- Clear pane for a small hinged window on a control cabinet in a foundry. It protects a touch screen, two indicators and two selectors, which must stay readable with the window shut.
- The window's leaf is 3 mm steel sheet, 440 x 560 mm. Its opening is 396 mm wide and 496 mm high, with corner radii of 12 mm. The pane lies on the leaf's flat front.
- Datum: the opening's centre. At mid-height a knob's foot begins 205 mm to one side. On the other side hinge lugs begin at 210 mm.
- Load: its own weight, wiping, and a knock from a tool or an elbow.
- Warm, dusty air with a mist of release agent.
- 30 a year.

People pass this cabinet with tools, so the pane should not shatter. Polycarbonate takes a knock that would break glass, and 2 mm of it weigh only 408 x 512 x 2 x 0.0000012 = 0.5 kg. A glued edge can carry that, so the pane has no holes from which cracks could start.

The knob limits the width. At 408 mm the pane's edge stays 1 mm clear of the knob's foot and overlaps the opening by 6 mm on each side. The height is freer: 512 mm give 8 mm above and below. This makes a closed band for the glue, which also seals the pane's edge against dust and mist. Some of both will still come in round the leaf, which has a gap of 4 mm to its frame on all sides.

The corners have a radius of 12 mm, as the opening has, and leave no sharp points on the front of the leaf.

The outline is routed from flat sheet. A laser would char and yellow the edge of 2 mm polycarbonate, and the fumes are harmful. At 30 a year no tool would pay.

The part in build123d (millimetres):

```python
"""Window pane."""

import math
from build123d import *

PORT_W = 480
PORT_H = 600
PORT_RIM = 16
X, Y, Z = Vector(1, 0, 0), Vector(0, 1, 0), Vector(0, 0, 1)
ADD = Mode.ADD


def across(axis, at):
    return Plane(axis * at, x_dir=Y if axis == X else X, z_dir=-Y if axis == Y else axis)


def oblong(u0, u1, v0, v1, radius=0):
    return [(u0, v0, radius), (u1, v0, radius), (u1, v1, radius), (u0, v1, radius)]


def blended(points, radii, closed):
    """Lines through the points, with an arc at each corner that has a radius."""
    marks = []
    for k, (corner, radius) in enumerate(zip(points, radii)):
        if not radius:
            marks.append([corner])
            continue
        back, on = (points[k - 1] - corner).normalized(), (points[(k + 1) % len(points)] - corner).normalized()
        half = math.acos(back.dot(on)) / 2
        reach = radius / math.tan(half)
        marks.append([corner + back * reach, corner + (back + on).normalized() * (radius / math.sin(half) - radius), corner + on * reach])
    edges = []
    for mark, after in zip(marks, marks[1:] + [marks[0] if closed else None]):
        if len(mark) == 3:
            edges.append(Edge.make_three_point_arc(*mark))
        if after and (after[0] - mark[-1]).length > 1e-6:
            edges.append(Edge.make_line(mark[-1], after[0]))
    return Wire(edges)


def sketch(outline):
    """A face from corners (u, v) or (u, v, radius)."""
    return Face(blended([Vector(*p[:2]) for p in outline], [p[2] if len(p) > 2 else 0 for p in outline], True))


def prism(axis, outline, start, end, mode=ADD):
    extrude(across(axis, start) * (outline if isinstance(outline, Face) else sketch(outline)), end - start, dir=axis, mode=mode)


with BuildPart() as pane:
    w, h = PORT_W / 2 - PORT_RIM - 20, PORT_H / 2 - PORT_RIM - 28
    prism(Z, oblong(-w, w, -h, h, 12), 0, 2)

result = pane.part
```
